We need one gear that serves in all four places of a crawler's two drives, 600 a year.

Each motor turns a parallel drive shaft at 1:1, 27 mm away. All shafts are 8 mm and carry up to 6.6 N m at 88 rpm, in both directions. The two drive shafts lie only 21 mm apart, so the gears of left and right must pass each other; one side's may be fitted the other way round. Along the shafts there are 17 mm between a bearing plate and the hull wall. Measured from the plate, every shaft has 2.5 mm cross holes at 4 and 11.5 mm, for 12 mm long spring pins. The gears run greased in a dry, sealed hull.

A 1:1 pair on 27 mm centres gives 27 teeth at module 1. The tips are 29 mm across, so with drive shafts 21 mm apart the two sides' gears can't share a plane. The teeth therefore take 7 mm at one end of a 14.5 mm length. Turned round, the other side's teeth run beside this gear's hub, with 0.5 mm between the two sets.

That also sets the hub: 12 mm across, it clears the neighbour's tips by 21 - 14.5 - 6 = 0.5 mm. The pin hole lies 11 mm from the toothed end and meets one shaft hole or the other, depending on which way the gear faces.

At 6.6 N m the teeth carry 6.6 / 0.0135 = 490 N, about 200 MPa at the root. 42CrMo4, turned, hobbed and hardened at the teeth, takes that with room for shocks. The bore is reamed to slide on the shaft.

The part in build123d (millimetres):

```python
"""Drive gear. z runs from its toothed end, which stands 0.5 mm off the bearing plate, or 15 mm off it on the side where the gear is turned round."""

import math
from build123d import *

SHAFT_D = 8
PIN_D = 2.5
DRIVE_M, DRIVE_TEETH, DRIVE_FACE, DRIVE_GEAR_L, DRIVE_PIN_Z = 1, 27, 7, 14.5, 11
DOWN = (0, 0, -1)
RIGHT = (-1, 0, 0)
HOLES = []  # the hole table of the piece that is being built


def polar(r, angle):
    return r * math.cos(math.radians(angle)), r * math.sin(math.radians(angle))


def outline(corners, plane=Plane.XY):
    """A polygon on a plane; a third number rounds that corner."""
    with BuildSketch() as sketch:
        Polygon(*[c[:2] for c in corners], align=None)
        for c in corners:
            if len(c) > 2 and c[2]:
                fillet(sketch.vertices().sort_by_distance((*c[:2], 0))[0], c[2])
    face = sketch.face()
    return plane * (face if face.normal_at().Z > 0 else -face)


def turn(profile, mode=Mode.ADD, plane=Plane.XY):
    """Revolves (radius, z) corners about the plane's z axis."""
    revolve(plane * outline(profile, Plane.XZ), Axis(plane.origin, plane.z_dir), mode=mode)


def hole(kind, places, way, profile, **sizes):
    cutter = Solid.revolve(outline(profile, Plane.XZ), 360, Axis.Z)
    add([Plane(at, z_dir=way) * cutter for at in places], mode=Mode.SUBTRACT)
    HOLES.extend(dict(kind=kind, at=tuple(at), way=tuple(way), **sizes) for at in places)


def drill(places, way, d, depth, point=False, angle=140):
    """Drilled holes; a blind one ends in the drill's point."""
    tip = point * d * round(0.5 / math.tan(math.radians(angle / 2)), 2)
    hole("drill", places, way, [(0, 0), (d / 2, 0), (d / 2, depth), (0, depth + tip)], d=d, depth=depth, blind=point)


def ream(places, way, d, depth, blind=False):
    """H7 holes; a blind one is drilled a little deeper."""
    end = [(d / 2 - 0.1, depth), (d / 2 - 0.1, depth + 1), (0, depth + 1 + 0.18 * d)] if blind else [(0, depth)]
    hole("ream", places, way, [(0, 0), (d / 2, 0), (d / 2, depth), *end], d=d, depth=depth, blind=blind)


def involute(angle):
    return math.tan(angle) - angle


def half_tooth(r, module, teeth, backlash, shift=0):
    """Half the angle that a 20 degree involute tooth spans at radius r."""
    pitch_r, pressure = module * teeth / 2, math.radians(20)
    thick = math.pi * module / 2 + 2 * shift * module * math.tan(pressure) - backlash
    return thick / (2 * pitch_r) + involute(pressure) - involute(math.acos(min(1, pitch_r * math.cos(pressure) / r)))


def spur(module, teeth, backlash, plane=Plane.XY):
    """The face of a spur gear, with a tooth on its x axis."""
    root, tip = module * (teeth / 2 - 1.25), module * (teeth / 2 + 1)
    foot = max(root, module * teeth / 2 * math.cos(math.radians(20)))
    radii = (foot, (2 * foot + tip) / 3, tip)
    spans = [math.degrees(half_tooth(r, module, teeth, backlash)) for r in radii]
    edges = []
    for k in range(teeth):
        a, step = k * 360 / teeth, 360 / teeth
        rise, fall = ([polar(r, a + s * w) for r, w in zip(radii, spans)] for s in (-1, 1))
        following = polar(foot, a + step - spans[0])
        edges += [Edge.make_three_point_arc(*rise), Edge.make_three_point_arc(rise[2], polar(tip, a), fall[2]), Edge.make_three_point_arc(*fall[::-1]),
                  Edge.make_three_point_arc(fall[0], polar(root, a + step / 2), following) if foot > root + 0.2 * module else Edge.make_line(fall[0], following)]
    return plane * Face(Wire(edges))


with BuildPart() as gear:
    extrude(spur(DRIVE_M, DRIVE_TEETH, 0.08), DRIVE_FACE)
    turn([(0, 0), (8, 0), (8, DRIVE_FACE), (6, DRIVE_FACE, 0.8), (6, DRIVE_GEAR_L - 0.4), (5.6, DRIVE_GEAR_L), (0, DRIVE_GEAR_L)])
    ream([(0, 0, DRIVE_GEAR_L)], DOWN, SHAFT_D + 0.01, DRIVE_GEAR_L)
    drill([(6, 0, DRIVE_PIN_Z)], RIGHT, PIN_D, 12)

result = gear.part
```
